Two folding blades turn on upright pins in a propeller hub. Held only from below, the pins would bend, so a second member has to tie their upper ends together.

The pins are 4.97 mm across and stand 19.5 mm to either side of the rotor's axis. At 6,000 rpm each blade pulls outward with 760 N, and this member is to take half of that. A washer and a screw on each pin keep it down.

Two M3 screws that hold the hub to the motor stand 6 mm from the axis, square to the line of the pins. Their 5.7 mm heads must pass this member from above, so that the propeller comes off in one piece. Expect salt spray and sun. Our need is 1,600 a year.

The load is a straight pull of 380 N between two pins, so a flat strap does the job. I laser-cut it from 1.5 mm 5052-H32, which stands up to salt air once anodised.

A laser-cut hole isn't true enough to share load between two members. Both 5 mm holes are therefore drilled and reamed in a jig, 39 mm apart, and fit the pins with 0.03 mm of play.

The ends are 11 mm across. Between them the strap narrows to 6 mm. The screw heads begin 3.15 mm from the centre line and the strap ends at 3 mm, so they just pass. Radii of 8 mm lead from the waist into the ends.

Waist and eyes have the same section: 6 × 1.5 = 9 mm² at the waist, and (11 − 5) × 1.5 = 9 mm² beside a hole. The mean stress is 42 MPa in both, well below yield.

The part in build123d (millimetres):

```python
"""Hub strap. It fits both pivots closely, and so takes half of each blade's 760 N pull."""

from build123d import *

SIDES = (1, -1)
PIVOT_R = 19.5
HUB_END_D = 11
STRAP_T = 1.5
STRAP_WAIST = 6
PIVOT_D = 5
PIVOTS = [(s * PIVOT_R, 0) for s in SIDES]


def hub_strap_blank():
    """Its waist leaves the way to the hub's screws free."""
    with BuildPart() as blank:
        with BuildSketch() as plan:
            Rectangle(2 * PIVOT_R, STRAP_WAIST)
            with Locations(*PIVOTS):
                Circle(HUB_END_D / 2)
            fillet([v for v in plan.vertices() if abs(abs(v.Y) - STRAP_WAIST / 2) < 0.01], 8)
        extrude(amount=STRAP_T)
    return blank.part


with BuildPart() as strap:
    add(hub_strap_blank())
    with Locations(*PIVOTS):
        Hole(PIVOT_D / 2)

result = strap.part
```
